This is the main body of a fanless servo motor. It joins stator, front bearing and rear housing to the machine. Distances run rearward from the mounting face.

- Machine: pilot 130 j6, 3.5 high; four M10 screws on a 165 circle, on the diagonals, with heads behind the flange; 140 square at most.
- Shaft 30 across in seal and bearing; the machine's hub is drawn up to its shoulder, at 0.
- Shaft seal 42 x 7, from 2 to 9.
- Wave washer from 11.2, then a bearing 62 x 16 from 14 to 30, free to slide.
- Steel stator 130.1 across, from 53 to 173. Coil ends stand out 28.5, up to 125.1 across.
- Rear housing at 210: spigot 131 x 7 with an O-ring; four M5 screws on a 140 circle, 36° above and below the horizontal; 3 mm dowel 39.5 across and 57 up.
- Loads: 43 N m from the stator, 1,240 N across the bearing.
- Stator seat above 100 °C; IP65 outside.
- 6,000 a year.

The flange must be stiff, but the barrel has only 5 mm between stator and outline. I make both in one A356 gravity die casting: a 14 mm flange on a wall of about 4 mm between the ribs and 5 at the flats. Heavy corners beside thin wall suit a die with risers, so four pads stay solid in the front dish to feed them.

The die opens sideways. The flange's top and bottom therefore lean by 0.7°, and the screw ribs' flanks by 1.5°. With the 2 mm fillets at their roots, the ribs still leave a 16 mm M10 cap head about 0.7 mm clear.

A 0.1 mm shrink fit on 130 mm is lost after 70 K, because aluminium outgrows steel. I keep 18 mm lands at both ends to centre the stack. Between them the bore is 0.15 mm deeper per side, which leaves a 0.1 mm layer for epoxy cured hot.

The bearing's hub has a 4 mm wall, and eight ribs of 3 mm tie it to the barrel. The rear bore opens by 0.7 mm per side to lead the O-ring in.

The part in build123d (millimetres):

```python
"""Housing. z = 0 is the mounting face and +z points to the shaft's end, so distances to the rear are negative; +y is up."""

import functools
import math
from build123d import *

FLANGE = 140
FLANGE_T = 14
FLANGE_R = 11
BOLT_CIRCLE, BOLT_HOLE = 165, 11  # four M10
PILOT_D, PILOT_H, PILOT_WALL = 130, 3.5, 4.5  # j6
HOUSING_L = 210
BARREL_R = 69
FLAT_W = 50  # the four flats, flush with the flange
CROWN_SINK, CROWN_FALL = 0.1, 1.5  # the side flats have a crease along their middle, just under the flange's edge, and fall away from it by this angle
STEP_X, STEP_Y = 44, 61  # corner of the step beside the top and bottom flats
BOSS_CIRCLE, BOSS_ANGLE, BOSS_R = 140, 36, 6.5  # the ribs that take the rear housing's screws
ROOT_R = 2  # where the ribs run into the flange
DRAFT, RIB_DRAFT = 0.7, 1.5  # flange and ribs lean from the die's parting
MARK_D, MARK_DEPTH = 9, 0.3  # ejector marks
FLANGE_MARKS, STEP_MARKS, STEP_MARK_Y = 45, (24, 180), 56.5
CAST_STOCK = 1.2
DISH_DEPTH, FRONT_WALL = 7, 4.2  # the end wall behind the pilot
RISER_AT, RISER_D = 68, 60  # four pads in the dish carry the feet of the risers that feed the flange
FRONT_RIBS, FRONT_RIB_T, FRONT_RIB_H = 8, 3, 7
REGISTER_D = 131  # takes the rear housing's spigot
DOWEL_D, DOWEL_L, DOWEL_AT = 3, 10, (39.5, 57)  # clocks the rear housing
DOWEL_OUT = 3
STACK_L = 120
STACK_FRONT = -53
STACK_REAR = STACK_FRONT - STACK_L
STATOR_D = 130
SHRINK_FIT = 0.1
BOND_LAND, BOND_GAP, BOND_RAMP = 18, 0.1, 2
COIL_ROOM_D, COIL_ROOM_L = 128, 20
FRONT_BEARING = (30, 62, 16)  # 6206, floating
WAVE_ID = 52.3
WAVE_HIGH = 2.8
WAVE_SEAT = -(DISH_DEPTH + FRONT_WALL)
FRONT_BEARING_AT = WAVE_SEAT - WAVE_HIGH - FRONT_BEARING[2]  # its rear face
FRONT_HUB_END = FRONT_BEARING_AT - 1
SEAL_OD = 42
SEAL_BOSS, SEAL_SEAT, SEAL_LIP_D = 1.5, 9, 35  # the boss lies behind the shaft's shoulder, clear of a hub that is drawn home
RAMP, RAMP_L = 0.7, 1.6  # the bores open wider than the rings
NECK_W = 59
TAP_DRILL = {3: 2.5, 4: 3.3, 5: 4.2, 8: 6.8}
HOUSING_TAP = (5, 12, 15)
UP = (Align.CENTER, Align.CENTER, Align.MIN)
DOWN = (Align.CENTER, Align.CENTER, Align.MAX)


def tan(degrees):
    return math.tan(math.radians(degrees))


def polar(radius, degrees):
    return radius * math.cos(math.radians(degrees)), radius * math.sin(math.radians(degrees))


def four(x, y):
    """A point and its three mirror images."""
    return [(x, y), (-x, y), (-x, -y), (x, -y)]


HOUSING_SCREWS = four(*polar(BOSS_CIRCLE / 2, BOSS_ANGLE))
BOLTS = four(*polar(BOLT_CIRCLE / 2, 45))
RISERS = four(*polar(RISER_AT, 45))


def outline(points, plane=Plane.XY):
    """A sketch through corners (u, v) or (u, v, corner radius)."""
    with BuildSketch() as flat:
        with BuildLine():
            Polyline(*[p[:2] for p in points], close=True)
        make_face()
        for p in points:
            if len(p) > 2 and p[2]:
                fillet(flat.vertices().sort_by_distance((p[0], p[1], 0))[0], p[2])
    return plane * flat.sketch


def section(*points):
    """Half of a round piece's section, through (radius, z) or (radius, z, corner radius)."""
    return outline(points, Plane.XZ)


def both_sides(half):
    """An outline that is symmetric about the u axis, from its upper half."""
    return [*half, *[(p[0], -p[1], *p[2:]) for p in reversed(half)]]


def tapped(tap):
    """Section of a blind tapped hole that goes down from z = 0."""
    m, thread, depth = tap
    r = TAP_DRILL[m] / 2
    return section((0, 0), (m / 2, 0), (m / 2, -thread), (r, -thread), (r, -depth), (0, -depth - r / tan(70)))


@functools.cache
def tapped_hole(tap):
    with BuildPart() as hole:
        revolve(tapped(tap), Axis.Z)
    return hole.part


def ribbed_outline(flats, lean=RIB_DRAFT):
    """The housing's section: a barrel with four flats, four steps and four screw ribs. Its die opens along x."""
    bx, by = HOUSING_SCREWS[0]
    half, slope = FLAT_W / 2, tan(lean)
    with BuildSketch() as quarter:
        Circle(BARREL_R)
        Rectangle(FLANGE, FLANGE, align=Align.MIN, mode=Mode.INTERSECT)
        add(outline([(0, 0), (half, 0), (half, flats), (0, flats)]))
        add(outline([(0, 0), (flats, 0), (flats, half - (flats - FLANGE / 2) * slope), (0, half + FLANGE / 2 * slope)]))
        add(outline([(0, 0), (STEP_X, 0), (STEP_X, STEP_Y, 1.5), (STEP_X - 4, STEP_Y + 0.5, 4), (NECK_W / 2, 65.5, 4), (0, 68)]))
        add(outline([(30, by - BOSS_R - (bx - 30) * slope), (bx + BOSS_R, by - BOSS_R + BOSS_R * slope, BOSS_R - 0.3), (bx + BOSS_R, by + BOSS_R - BOSS_R * slope, BOSS_R - 0.3), (30, by + BOSS_R + (bx - 30) * slope)]))
        hollows = [v for v in quarter.vertices() if abs(math.hypot(v.X, v.Y) - BARREL_R) < 0.01]
        fillet([*hollows, quarter.vertices().sort_by_distance((half, 66, 0))[0]], ROOT_R + 0.2)
        mirror(about=Plane.YZ)
        mirror(about=Plane.XZ)
    return quarter.sketch


def flange_outline():
    """The flange's square; its top and bottom fall away from the parting line."""
    half = FLANGE / 2
    edge = half - half * tan(DRAFT)
    return outline([(0, half), (-half, edge, FLANGE_R), (-half, -edge, FLANGE_R), (0, -half), (half, -edge, FLANGE_R), (half, edge, FLANGE_R)])


def beyond_crowns():
    """What lies outside the two side flats."""
    ridge, reach = FLANGE / 2 - CROWN_SINK, FLAT_W / 2 + 5
    with BuildSketch() as outside:
        add(outline([(ridge, 0), *both_sides([(ridge - reach * tan(CROWN_FALL), reach), (ridge + 5, reach)])]))
        mirror(about=Plane.YZ)
    return outside.sketch


def stator_core_r(z):
    """Radius of the housing's cored bore, which narrows toward the flange."""
    return STATOR_D / 2 - CAST_STOCK - (z - STACK_REAR) * tan(DRAFT)


def flange_dish(top):
    """The hollow between pilot ring and seal boss, round the risers' pads."""
    inner, boss, face = PILOT_D / 2 - PILOT_WALL, SEAL_OD / 2 + 4.5, CAST_STOCK - SEAL_BOSS
    with BuildPart() as dish:
        with BuildSketch(Plane.XY.offset(top)) as mouth:
            Circle(inner)
            with Locations(*RISERS):
                Circle(RISER_D / 2, mode=Mode.SUBTRACT)
            fillet(mouth.vertices(), 4)
        extrude(amount=-top - DISH_DEPTH, taper=3)
        fillet(dish.faces().sort_by(Axis.Z)[0].edges(), ROOT_R)
        revolve(section((0, face), (boss, face), (boss + 0.5, -DISH_DEPTH, ROOT_R), (boss + 4, -DISH_DEPTH), (boss + 4, -DISH_DEPTH - 1), (0, -DISH_DEPTH - 1)), Axis.Z, mode=Mode.SUBTRACT)
    return dish.part


@functools.cache
def housing_casting():
    """The housing as it leaves the die, with stock on the faces that are machined."""
    half, rear, wide = FLANGE / 2, -HOUSING_L - CAST_STOCK, FLANGE / 2 + 12
    seat_r, floor, hub_r = FRONT_BEARING[1] / 2 - CAST_STOCK, WAVE_SEAT, FRONT_BEARING[1] / 2 + 4
    back = lambda x: -FLANGE_T - (half - x) * tan(DRAFT)
    with BuildPart() as casting:
        # flange and ribbed body, blended into each other and trimmed to the square
        extrude(outline([(-wide, CAST_STOCK), (-wide, back(wide)), (0, back(0)), (wide, back(wide)), (wide, CAST_STOCK)], Plane.XZ), wide, both=True)
        extrude(Plane.XY.offset(rear) * ribbed_outline(half + 5), -rear - 5, dir=(0, 0, 1))
        roots = [e for e in casting.edges() if all(abs(p.Z - back(abs(p.X))) < 0.01 and max(abs(p.X), abs(p.Y)) < wide - 1 for p in (e @ 0, e @ 0.5, e @ 1))]
        fillet(roots, ROOT_R)
        extrude(Plane.XY.offset(5) * flange_outline(), HOUSING_L + 10, dir=(0, 0, -1), mode=Mode.INTERSECT)
        extrude(Plane.XY.offset(-FLANGE_T - 0.1) * beyond_crowns(), HOUSING_L, dir=(0, 0, -1), mode=Mode.SUBTRACT)
        # pilot ring, and the dish between it and the seal's boss
        top = PILOT_H + CAST_STOCK
        revolve(section((0, 0), (PILOT_D / 2 + 3.2, 0), (PILOT_D / 2 + 3.2, CAST_STOCK), (PILOT_D / 2 + CAST_STOCK + 0.2, CAST_STOCK, 1.5), (PILOT_D / 2 + CAST_STOCK, top), (0, top)), Axis.Z)
        add(flange_dish(top + 1), mode=Mode.SUBTRACT)
        # room for the stator, round the front bearing's hub
        revolve(section((0, rear - 1), (stator_core_r(rear - 1), rear - 1), (stator_core_r(floor), floor, 2), (hub_r + 0.7, floor, 2), (hub_r, FRONT_HUB_END - CAST_STOCK), (0, FRONT_HUB_END - CAST_STOCK)), Axis.Z, mode=Mode.SUBTRACT)
        for k in range(FRONT_RIBS):
            rib = outline([(-FRONT_RIB_T / 2 - 0.5, floor + 1), (-FRONT_RIB_T / 2, floor - FRONT_RIB_H), (FRONT_RIB_T / 2, floor - FRONT_RIB_H), (FRONT_RIB_T / 2 + 0.5, floor + 1)], Plane.XZ.offset(hub_r - 1))
            extrude(Rot(0, 0, (k + 0.5) * 360 / FRONT_RIBS) * rib, STATOR_D / 2 - hub_r, dir=(*polar(1, (k + 0.5) * 360 / FRONT_RIBS - 90), 0))
        # cored seats for bearing and seal
        relief, seal_r, lip_r = WAVE_ID / 2 - 1, SEAL_OD / 2 - CAST_STOCK, SEAL_LIP_D / 2 - CAST_STOCK
        revolve(section((0, FRONT_HUB_END - 2), (seat_r, FRONT_HUB_END - 2), (seat_r - 0.7, floor - CAST_STOCK, 1.5), (relief, floor - CAST_STOCK), (relief - 0.5, floor + 0.3), (lip_r, floor + 0.3),
                        (lip_r + 0.2, -SEAL_SEAT + CAST_STOCK), (seal_r - 0.4, -SEAL_SEAT + CAST_STOCK, 1.5), (seal_r, 2), (0, 2)), Axis.Z, mode=Mode.SUBTRACT)
        # ejector marks
        marks = [(-half, side * FLANGE_MARKS, -FLANGE_T / 2) for side in (1, -1)] + [(-STEP_X, side * STEP_MARK_Y, -z) for side in (1, -1) for z in STEP_MARKS]
        for (x, y, z), d in zip(marks, [MARK_D] * 2 + [MARK_D - 2] * 4):
            with Locations(Plane(origin=(x + MARK_DEPTH, y, z), z_dir=(-1, 0, 0))):
                Cone(d / 2, d / 2 + 0.4, 1, align=UP, mode=Mode.SUBTRACT)
    return casting.part


def bond_band():
    """The band for the epoxy in the stator's seat, as (radius, z) from the rear."""
    seat, floor, rear, front = STATOR_D / 2, (STATOR_D + SHRINK_FIT) / 2 + BOND_GAP, STACK_REAR + BOND_LAND, STACK_FRONT - BOND_LAND
    return [(seat, rear), (floor, rear + BOND_RAMP), (floor, front - BOND_RAMP), (seat, front)]


rear, pilot, seat, register = -HOUSING_L, PILOT_D / 2, FRONT_BEARING[1] / 2, REGISTER_D / 2
with BuildPart() as housing:
    add(housing_casting())
    # mounting face and pilot
    revolve(section((100, 0), (pilot, 0), (pilot, PILOT_H - 0.5), (pilot - 0.5, PILOT_H), (33, PILOT_H), (33, 6), (100, 6)), Axis.Z, mode=Mode.SUBTRACT)
    # the seal's boss and seat
    revolve(section((0, 2), (30, 2), (30, -SEAL_BOSS), (SEAL_OD / 2 + 0.4, -SEAL_BOSS), (SEAL_OD / 2, -SEAL_BOSS - 1), (SEAL_OD / 2, -SEAL_SEAT), (SEAL_LIP_D / 2, -SEAL_SEAT), (SEAL_LIP_D / 2, WAVE_SEAT - 1), (0, WAVE_SEAT - 1)), Axis.Z, mode=Mode.SUBTRACT)
    # from the rear: joint face, register, stator seat and bearing seat
    revolve(section((0, rear - 2), (100, rear - 2), (100, rear), (register + RAMP, rear), (register, rear + RAMP_L), (register, STACK_REAR - 4), (STATOR_D / 2, STACK_REAR - 2), *bond_band(), (STATOR_D / 2, STACK_FRONT),
                    (COIL_ROOM_D / 2, STACK_FRONT), (COIL_ROOM_D / 2, STACK_FRONT + COIL_ROOM_L), (COIL_ROOM_D / 2 - 2, FRONT_HUB_END),
                    (seat + 0.5, FRONT_HUB_END), (seat, FRONT_HUB_END + 0.8), (seat, WAVE_SEAT), (0, WAVE_SEAT)), Axis.Z, mode=Mode.SUBTRACT)
    with Locations(*BOLTS):
        Cylinder(BOLT_HOLE / 2, FLANGE_T + 1, align=DOWN, mode=Mode.SUBTRACT)
    with Locations(*[Location((x, y, rear), (180, 0, 0)) for x, y in HOUSING_SCREWS]):
        add(tapped_hole(HOUSING_TAP), mode=Mode.SUBTRACT)
    with Locations((*DOWEL_AT, rear)):
        Cylinder(DOWEL_D / 2 - 0.01, DOWEL_L - DOWEL_OUT + 1, align=UP, mode=Mode.SUBTRACT)

result = housing.part
```
